- Fixed body of a hollow rotary table gearbox, 120 mm square, under 1.5 kg; 400 a year.
- Datum: table axis at the front face; y inward, x toward the motor, z up.
- Bearing cups: 110 x 16, back at y 29, from the front; 85 x 14, back at y 58, from the rear. Seal 110 x 8 at the front.
- A 98 mm gear enters from the front and turns at y 31 to 43.5.
- Rear cover: spigot 89, flange 107 seated at y 79.5, six M4 on 97 from 30°.
- Machine plate at y 87: M8 at x ±45.5, z ±51, driven from the front; 5 mm dowels at (-56.5, 46), (56.5, -46).
- Input cartridge on x 60, axis y 49, z 28: spigot 52 x 4.5; 18 mm pinion to x 24, 30 across at x 51.5 to 54; M4 at (±24.5, 24.5), (±16.5, -25) from that axis. Its bearing cage, ending at x 56.3, needs 2 mm free.
- M8 grease filler.
- 3,000 N thrust, 240 N m tilt, 80 °C.

The mass limit points to aluminium, and 400 a year doesn't repay a mould, so I mill it from 6061-T6 billet. Both bearing seats are finished in one chucking.

The 110 bore leaves 5 mm of wall at the middle of each side. Steel cups loosen as aluminium warms: 110 x 11e-6 x 60 K is 0.07 mm at 80 °C, so that seat is bored 0.09 tight, and the smaller one 0.07. The cavity is 100 across, 1 mm clear of the gear all round.

For screws driven from the front, three corners are cut back 51 deep, which leaves ears 36 thick. The fourth corner must hold the input port, so it gets only a 15.5 slot. The port's floor is relieved 0.7 for the bearing cage; about 1.1 mm of wall remains to the slot. The dowel holes leave 1 mm to the outer side.

It is black anodised with the seats masked.

The model, in FreeCAD:

```python
"""Housing."""

import math
import FreeCAD as App
import Part
from FreeCAD import Vector

EDGE = 0.4  # edge break, and the mouth of a hole
LEAD_IN = 0.8  # chamfer that a bearing, seal or O-ring passes
FRONT_CUP_GRIP = 0.09
REAR_CUP_GRIP = 0.07
PITCH = {3: 0.5, 4: 0.7, 5: 0.8, 6: 1.0, 8: 1.25}  # ISO metric coarse
TAP_DRILL = {3: 2.5, 4: 3.3, 5: 4.2, 6: 5.0, 8: 6.8}
CLEARANCE = {3: 3.4, 4: 4.5, 5: 5.5, 8: 9.0}
COUNTERBORE = {4: 7.5, 8: 14.0}
DOWEL = 5
FRONT_OD = 110
FRONT_WIDTH = 20
REAR_OD = 85
REAR_CUP = 14
FRAME = 120
OFFSET = 28  # the input axis above the table's
INPUT_Y = 49
RING_SHIM = 1
FLANGE_PROUD = 7
FLANGE_THICK = 15
HUB_Y = FLANGE_THICK - FLANGE_PROUD
FRONT_CONE_Y = HUB_Y + RING_SHIM
FRONT_SHOULDER_Y = FRONT_CONE_Y + FRONT_WIDTH
REAR_SHOULDER_Y = 58
DEPTH = 87
EAR_Y, EAR_CORNER, CORNER_R = 51, 10, 2
RELIEF_X, RELIEF_Z, RELIEF_R = 36, 41, 13
RELIEF_CORNERS = [(-1, 1), (-1, -1), (1, -1)]  # the fourth corner keeps a wall for the input
SLOT_WIDTH = 15.5
MOUNT_X, MOUNT_Z, MOUNT_SCREW, MOUNT_SUNK = 45.5, 51, 8, 8  # for four M8 cap screws, ISO 4762
MOUNT_DOWELS = [(-56.5, 46), (56.5, -46)]
CAVITY_D, CAVITY_Y, REAR_SHOULDER_D = 100, 55, 79
PINION_WAY_D, PINION_WAY_MOUTH, PINION_WAY_X, CASE_RECESS = 22, 39.5, 21, 5
CAGE_RELIEF_D, CAGE_RELIEF = 44, 0.7  # in the recess's floor: a 32005 needs 2 free before its cage
FILLER_Y, FILLER_Z, FILLER_SCREW = 45, 24, (8, 10)  # the grease filler
FILLER_DEPTH, FILLER_DRILLED = 11, 22  # opens beside the ring's teeth
COVER_D, COVER_THICK, COVER_SUNK, COVER_PLAY = 107, 7, 0.5, 0.5
COVER_SPIGOT_D = 89
COVER_CIRCLE, COVER_SCREWS, COVER_SCREW, COVER_SCREW_ANGLE = 97, 6, (4, 12), 30
COVER_THREAD_DEPTH = 10.5
COVER_SEAT_Y = DEPTH - COVER_SUNK - COVER_THICK
CASE_SPIGOT_D = 52
CASE_HOLES = [(-24.5, 24.5), (24.5, 24.5), (-16.5, -25), (16.5, -25)]  # the lower pair keeps a wall to the front cup
CASE_SCREW = (4, 20)
CASE_THREAD_DEPTH = 7.5
CASE_X = FRAME / 2

X, Y = Vector(1, 0, 0), Vector(0, 1, 0)


def corners(outline):
    """An outline of (diameter, z) or (diameter, z, chamfer) as plain (diameter, z) points."""
    points = []
    for k, (d, z, *cut) in enumerate(outline):
        for other in (outline[k - 1], outline[(k + 1) % len(outline)]) if cut else ():
            share = cut[0] / math.hypot((other[0] - d) / 2, other[1] - z)
            points.append((d + (other[0] - d) * share, z + (other[1] - z) * share))
        if not cut:
            points.append((d, z))
    return points


def turned(outline, origin, axis):
    """A turned shape, its outline's z measured from the origin along the axis (X or Y, either way)."""
    radial = Vector(axis.y, axis.z, axis.x)
    points = [origin + radial * (d / 2) + axis * z for d, z in corners(outline)]
    return Part.Face(Part.makePolygon(points + points[:1])).revolve(origin, axis, 360)


def circle_points(diameter, count, start=0):
    turns = [math.radians(start + 360 * k / count) for k in range(count)]
    return [(diameter / 2 * math.cos(a), diameter / 2 * math.sin(a)) for a in turns]


def drilled_depth(size, thread_depth):
    return thread_depth + 2 * PITCH[size]


def plain_hole(origin, into, diameter, depth, mouth=EDGE, angle=90):
    sink = mouth / math.tan(math.radians(angle / 2))
    return turned([(0, 0), (diameter + 2 * mouth, 0), (diameter, sink), (diameter, depth), (0, depth)], origin, into)


def tapped_hole(origin, into, size, depth, drilled=None, mouth=EDGE):
    drill, end = TAP_DRILL[size], drilled or drilled_depth(size, depth)
    return turned([
        (0, 0), (size + 2 * mouth, 0), (size, mouth), (size, depth),
        (drill, depth), (drill, end), (0, end),
    ], origin, into)


def sunk_hole(origin, into, size, sunk, depth):
    head, shank = COUNTERBORE[size], CLEARANCE[size]
    return turned([
        (0, 0), (head + 2 * EDGE, 0), (head, EDGE), (head, sunk),
        (shank, sunk), (shank, depth), (0, depth),
    ], origin, into)


def countersink(origin, into, diameter):
    """The 90 degree mouth of a hole that is already there."""
    radius = diameter / 2 + EDGE
    return Part.makeCone(radius, 0, radius, origin, into)


COVER_POINTS = circle_points(COVER_CIRCLE, COVER_SCREWS, COVER_SCREW_ANGLE)
MOUNT_POINTS = [(a * MOUNT_X, b * MOUNT_Z) for a in (-1, 1) for b in (-1, 1)]
FRONT_SEAT, REAR_SEAT = FRONT_OD - FRONT_CUP_GRIP, REAR_OD - REAR_CUP_GRIP
HOUSING_BORE = [
    (0, 0), (FRONT_OD + 2 * EDGE, 0), (FRONT_SEAT, LEAD_IN), (FRONT_SEAT, FRONT_SHOULDER_Y),  # outer seal and front cup
    (CAVITY_D, FRONT_SHOULDER_Y, LEAD_IN), (CAVITY_D, CAVITY_Y), (REAR_SHOULDER_D, CAVITY_Y, EDGE), (REAR_SHOULDER_D, REAR_SHOULDER_Y),
    (REAR_SEAT, REAR_SHOULDER_Y), (REAR_SEAT, REAR_SHOULDER_Y + REAR_CUP, EDGE),  # rear cup
    (COVER_SPIGOT_D, REAR_SHOULDER_Y + REAR_CUP), (COVER_SPIGOT_D, COVER_SEAT_Y, LEAD_IN),
    (COVER_D + COVER_PLAY, COVER_SEAT_Y), (COVER_D + COVER_PLAY, DEPTH - EDGE), (COVER_D + COVER_PLAY + 2 * EDGE, DEPTH), (0, DEPTH),
]
PINION_WAY_FROM = CASE_RECESS + (PINION_WAY_MOUTH - PINION_WAY_D) / 2
INPUT_PORT = [
    (0, 0), (CASE_SPIGOT_D + 2 * LEAD_IN, 0), (CASE_SPIGOT_D, -LEAD_IN), (CASE_SPIGOT_D, -CASE_RECESS),  # the bearing case's pilot, H7
    (CAGE_RELIEF_D, -CASE_RECESS), (CAGE_RELIEF_D, -CASE_RECESS - CAGE_RELIEF),
    (PINION_WAY_MOUTH - 2 * CAGE_RELIEF, -CASE_RECESS - CAGE_RELIEF), (PINION_WAY_D, -PINION_WAY_FROM),  # room for the inner cone and the collar
    (PINION_WAY_D, PINION_WAY_X - CASE_X), (0, PINION_WAY_X - CASE_X),
]


def edges_along_y(shape):
    return [e for e in shape.Edges if e.BoundBox.YLength > 1]


def body_block():
    """The square with three reliefs and the slot, along which the mounting screws go in."""
    length = EAR_Y + EDGE
    block = Part.makeBox(FRAME, length, FRAME, Vector(-FRAME / 2, 0, -FRAME / 2))
    for a, b in RELIEF_CORNERS:
        corner = Vector(a * (RELIEF_X + FRAME / 2) - FRAME / 2, 0, b * (RELIEF_Z + FRAME / 2) - FRAME / 2)
        relief = Part.makeBox(FRAME, length, FRAME, corner)
        block = block.cut(relief.makeFillet(RELIEF_R, edges_along_y(relief)))
    slot = Part.makeBox(SLOT_WIDTH, length, FRAME, Vector(MOUNT_X - SLOT_WIDTH / 2, 0, MOUNT_Z))
    slot = slot.fuse(Part.makeCylinder(SLOT_WIDTH / 2, length, Vector(MOUNT_X, 0, MOUNT_Z), Y))
    block = block.cut(slot.removeSplitter()).removeSplitter()
    rim = [
        e for e in edges_along_y(block)
        if math.isclose(max(abs(e.CenterOfMass.x), abs(e.CenterOfMass.z)), FRAME / 2, abs_tol=1e-4)
    ]
    block = block.makeFillet(CORNER_R, rim)
    return block.makeChamfer(EDGE, [e for e in block.Edges if abs(e.CenterOfMass.y) < 1e-4])


def base_block():
    """The square of the mounting face, with its three ears cut at 45 degrees."""
    block = Part.makeBox(FRAME, DEPTH - EAR_Y, FRAME, Vector(-FRAME / 2, EAR_Y, -FRAME / 2))
    ears = [e for e in edges_along_y(block) if e.CenterOfMass.x < 0 or e.CenterOfMass.z < 0]
    block = block.makeChamfer(EAR_CORNER, ears)
    block = block.makeFillet(CORNER_R, edges_along_y(block))
    # the mounting face and the fronts of the ears
    return block.makeChamfer(EDGE, [e for e in block.Edges if e.BoundBox.YLength < EDGE])


housing = base_block().fuse(body_block()).removeSplitter()
housing = housing.cut(turned(HOUSING_BORE, Vector(0, 0, 0), Y))

for x, z in MOUNT_POINTS:
    housing = housing.cut(sunk_hole(Vector(x, EAR_Y, z), Y, MOUNT_SCREW, MOUNT_SUNK, DEPTH - EAR_Y))
    housing = housing.cut(countersink(Vector(x, DEPTH, z), -Y, CLEARANCE[MOUNT_SCREW]))
for x, z in MOUNT_DOWELS:
    housing = housing.cut(plain_hole(Vector(x, EAR_Y, z), Y, DOWEL, DEPTH - EAR_Y, angle=118))
    housing = housing.cut(countersink(Vector(x, DEPTH, z), -Y, DOWEL))
for x, z in COVER_POINTS:
    housing = housing.cut(tapped_hole(Vector(x, COVER_SEAT_Y, z), -Y, COVER_SCREW[0], COVER_THREAD_DEPTH))

housing = housing.cut(turned(INPUT_PORT, Vector(CASE_X, INPUT_Y, OFFSET), X))
for y, z in CASE_HOLES:
    housing = housing.cut(tapped_hole(Vector(CASE_X, INPUT_Y + y, OFFSET + z), -X, CASE_SCREW[0], CASE_THREAD_DEPTH))
housing = housing.cut(tapped_hole(
    Vector(-FRAME / 2, FILLER_Y, FILLER_Z), X, FILLER_SCREW[0], FILLER_DEPTH, drilled=FILLER_DRILLED, mouth=EDGE / 2
))

result = housing.removeSplitter()
Part.show(result)
```
